- Returns the thumb switch of a winch-handle lock to its locked position.
- Datum: the floor of a round well in the hub, 16 mm across. An 8 mm spindle passes up its centre.
- Lower anchor: a 1.6 mm hole, 4.5 mm deep in the floor, at radius 6.8 mm and 144° anticlockwise from the handle's arm.
- Upper anchor: a radial slot in the switch, 1.7 mm wide, centred at radius 7.1 mm and 180° from the arm when locked. It opens downward 8.5 mm above the floor and is 8 mm deep.
- The switch opens 22.5° anticlockwise, seen from above.
- Torque on the switch: at least 50 N mm closing when locked; 140 to 410 N mm when held open.
- Salt water drains through the well.
- Quantity: 8,000 a year.

The well is narrow and the anchors face each other along the axis, so this is a torsion coil with a straight leg at each end. Stainless 301 spring wire stands the water.

The wire is 1.4 mm on a 13 mm mean diameter. That makes 14.4 mm outside, free in the well, and 11.6 mm inside, free of the spindle even when it winds tighter. The coil is right-handed, so opening the switch winds it up. Three turns at 1.6 mm pitch leave 0.2 mm between them.

The knees have an inside radius of one wire thickness. The legs stand 4 mm in the hole and 7 mm in the slot.

The drawn shape is the fitted one. The wire is coiled 40° short of it, so that it already closes the switch at rest. With only 25° the estimate is 56 N mm locked and 117 N mm open, and the second is 23 N mm short of the 140 asked. From locked to open the torque grows by 2.7 N mm a degree, so the further 15° add 41 N mm, for about 97 N mm locked and 158 N mm open. This is to be tested. Before it is wound up the coil is 14.9 mm outside, and still goes into the well.

The part in FreeCAD (millimetres):

```python
"""Lock spring. A right-hand coil, which the switch winds tighter as it opens.
Drawn as fitted; the wire is coiled 40 degrees short of this shape.
The well's floor is at z = 6.8, the spindle's axis is Z, and the handle's arm points to +Y."""

import math
import FreeCAD as App
import Part
from FreeCAD import Vector


def polar(r, degrees):
    return r * math.cos(math.radians(degrees)), r * math.sin(math.radians(degrees))


def bend(start, end, start_tangent, end_tangent):
    curve = Part.BSplineCurve()
    curve.interpolate(Points=[start, end], InitialTangent=start_tangent, FinalTangent=end_tangent)
    return curve.toShape()


hub_h = 17
seat_h = 0.8
hub_seat = hub_h + seat_h
well_depth = 11
wire_d = 1.4
coil_d = 13
coil_pitch = 1.6
coil_turns = 3
knee_bend_r = 2.1
low_leg_l = 3.5
top_leg_l = 7
knee_dip = 0.5
well_z = hub_seat - well_depth
coil_z = well_z + knee_bend_r - knee_dip
leg_at, leg_skew = math.hypot(coil_d / 2, knee_bend_r), math.degrees(math.atan2(knee_bend_r, coil_d / 2))
low_leg = Vector(*polar(leg_at, 270 - 2 * leg_skew), coil_z - knee_bend_r - low_leg_l)
top_leg = Vector(0, -leg_at, coil_z + coil_turns * coil_pitch + knee_bend_r + top_leg_l)

up = Vector(0, 0, 1)
helix = Part.makeHelix(coil_pitch, coil_pitch * coil_turns, coil_d / 2)
helix.Placement = App.Placement(Vector(0, 0, coil_z), App.Rotation(up, 270 - leg_skew))
coil = helix.Edges[0]
first, last = coil.ParameterRange

low_knee = low_leg + Vector(0, 0, low_leg_l)
top_knee = top_leg - Vector(0, 0, top_leg_l)
path = Part.Wire([
    Part.LineSegment(low_leg, low_knee).toShape(),
    bend(low_knee, coil.valueAt(first), up, coil.tangentAt(first)),
    coil,
    bend(coil.valueAt(last), top_knee, coil.tangentAt(last), up),
    Part.LineSegment(top_knee, top_leg).toShape(),
])

profile = Part.Wire([Part.Circle(low_leg, up, wire_d / 2).toShape()])
spring = path.makePipeShell([profile], True, False)

result = spring
Part.show(result)
```
